Inside a robot's wrist, a bevel pinion pushes its ball bearing rearward with about 500 N. A smaller bevel gear, whose shaft is held in the pinion's hub, adds about as much, so the bearing passes on some 1000 N when both motors peak. Something must pass that thrust to a reducer's output face behind it. Measured from the wrist's bend axis, the bearing's rear face is at 73 mm and the reducer's face at 300 mm; both turn together with the wrist body, and 0.2 mm of end play is wanted.

The bearing's outer ring is 80 mm across and sits in an 80 mm bore that continues to 96 mm from the axis, then opens to 84 mm. In the reducer's face a 70 mm centre turns fast and must not be touched, and shafts run through the middle. The wrist is greased. 300 a year.

The thrust must go from one ring-shaped face to another, past turning shafts, so the part is a plain tube. The distance of 227 mm less 0.2 mm of play gives a length of 226.8 mm.

An outside diameter of 79.8 mm slides into the 80 mm bore and is centred by it over the last 23 mm. The bore is 73 mm: it bears on the outer ring alone and stays 1.5 mm clear all round the reducer's turning centre. That leaves a 3.4 mm wall, or 816 mm², and 1000 N on it is only 1.2 MPa. Strength therefore decides nothing here; length and square ends do.

I cut it from C45 tube and grind both ends to length, because the castings' tolerances add up over this distance and the play is small. A fixed length would not take them up, so 226.8 mm is the nominal: the distance is measured in each wrist, and its tube is ground to that less 0.2 mm.

CAD program (build123d, mm):

```python
"""Bearing spacer. Takes the mitre pinion's thrust from its bearing to the roll reducer; its ends are ground to length.
The wrist's bend axis is at z = 0 and the reducer lies toward -Z, so distances to the rear are negative here."""

from math import acos, sin, tan
from build123d import *

Z = Vector(0, 0, 1)
FOREARM_LENGTH = 1250
FEATURES = []  # what was machined, turned or folded on the piece last built


def record(kind, **sizes):
    FEATURES.append(dict(kind=kind, **sizes))


def point(way, level, u, v):
    """The point (u, v) on the plane across an axis: (y, z) for X, (x, z) for Y, (x, y) for Z."""
    return Vector(level, u, v) if abs(way.X) > 0.5 else Vector(u, level, v) if abs(way.Y) > 0.5 else Vector(u, v, level)


def rect(u0, u1, v0, v1, radius=0):
    return [(u0, v0, radius), (u1, v0, radius), (u1, v1, radius), (u0, v1, radius)]


def disc(d, centre=(0, 0)):
    return rect(centre[0] - d / 2, centre[0] + d / 2, centre[1] - d / 2, centre[1] + d / 2, d / 2)


def outline(corners):
    """A face in XY through corners (u, v) or (u, v, radius)."""
    arcs = []
    for before, here, after in zip(corners[-1:] + corners[:-1], corners, corners[1:] + corners[:1]):
        p, radius = Vector(*here[:2]), here[2] if len(here) > 2 else 0
        a, b = (Vector(*before[:2]) - p).normalized(), (Vector(*after[:2]) - p).normalized()
        half = acos(max(-1, min(1, a.dot(b)))) / 2
        reach = radius / tan(half)
        arcs.append((p + a * reach, p + (a + b).normalized() * (radius / sin(half) - radius), p + b * reach) if radius else (p, None, p))
    edges = []
    for (start, middle, end), following in zip(arcs, arcs[1:] + arcs[:1]):
        if middle is not None:
            edges.append(Edge.make_three_point_arc(start, middle, end))
        if (following[0] - end).length > 1e-6:
            edges.append(Edge.make_line(end, following[0]))
    return Face(Wire(edges))


def sketch(way, level, corners):
    plane = Plane.YZ.offset(level) if abs(way.X) > 0.5 else Plane.XZ.offset(-level) if abs(way.Y) > 0.5 else Plane.XY.offset(level)
    return plane * (outline(corners) if isinstance(corners, list) else corners)


def prism(way, corners, start, end, draft=0, edge=0):
    """An outline extruded along an axis from one level to another; it narrows by the draft, and its far edge is rounded."""
    along = point(way, 1 if end > start else -1, 0, 0)
    face = sketch(way, start, corners)
    face = face if face.normal_at().dot(along) > 0 else -face
    solid = extrude(face, amount=abs(end - start), dir=face.normal_at(), taper=draft, mode=Mode.PRIVATE).solid()
    return solid.fillet(edge, solid.faces().sort_by(Axis((0, 0, 0), along))[-1].edges()) if edge else solid


def pad(way, corners, start, end, draft=0, edge=0, mode=Mode.ADD):
    add(prism(way, corners, start, end, draft, edge), mode=mode)


def revolved(way, profile, centre=(0, 0)):
    """A profile of (radius, level) or (radius, level, fillet) turned about an axis."""
    origin, along, across = point(way, 0, *centre), point(way, 1, 0, 0), point(way, 0, 0, -1)
    face = Plane(origin, x_dir=across, z_dir=across.cross(along)) * outline(profile)
    return revolve(face, Axis(origin, along), mode=Mode.PRIVATE).solid()


def spun(way, profile, centre=(0, 0), mode=Mode.ADD):
    add(revolved(way, profile, centre), mode=mode)


def barrel(way, d, start, end, centre=(0, 0), bore=0, edge=0, mode=Mode.ADD):
    spun(way, [(bore / 2, start), (d / 2, start), (d / 2, end, edge), (bore / 2, end)], centre, mode)


def bar(way, corners, start, end, bore=0):
    """A length of stock: its section is a disc or a rectangle."""
    pad(way, corners, start, end)
    if bore:
        barrel(way, bore, start, end, mode=Mode.SUBTRACT)
    record("bar", way=way, corners=corners, start=start, end=end, bore=bore)


class Sizes:
    def __init__(self, **sizes):
        self.__dict__.update(sizes)


J4_GEAR = Sizes(carrier=164, body=196, od=236, nose=10, flange=(28, 50), end=92, width=95, bore=70, case_pcd=217, case_screw=8, case_holes=16, out_pcd=144, out_screw=10, out_holes=12, ratio=37.75)
BEARING_BIG = (50, 80, 16)
NOSE_X = 900
J4_FACE = NOSE_X + J4_GEAR.flange[1]
ROOT_X = J4_FACE - FOREARM_LENGTH
HUB_BEARING = 57
END_FLOAT = 0.2

with BuildPart() as part:
    bar(Z, disc(BEARING_BIG[1] - 0.2), ROOT_X + END_FLOAT, -HUB_BEARING - BEARING_BIG[2], 73)

result = part.part
```
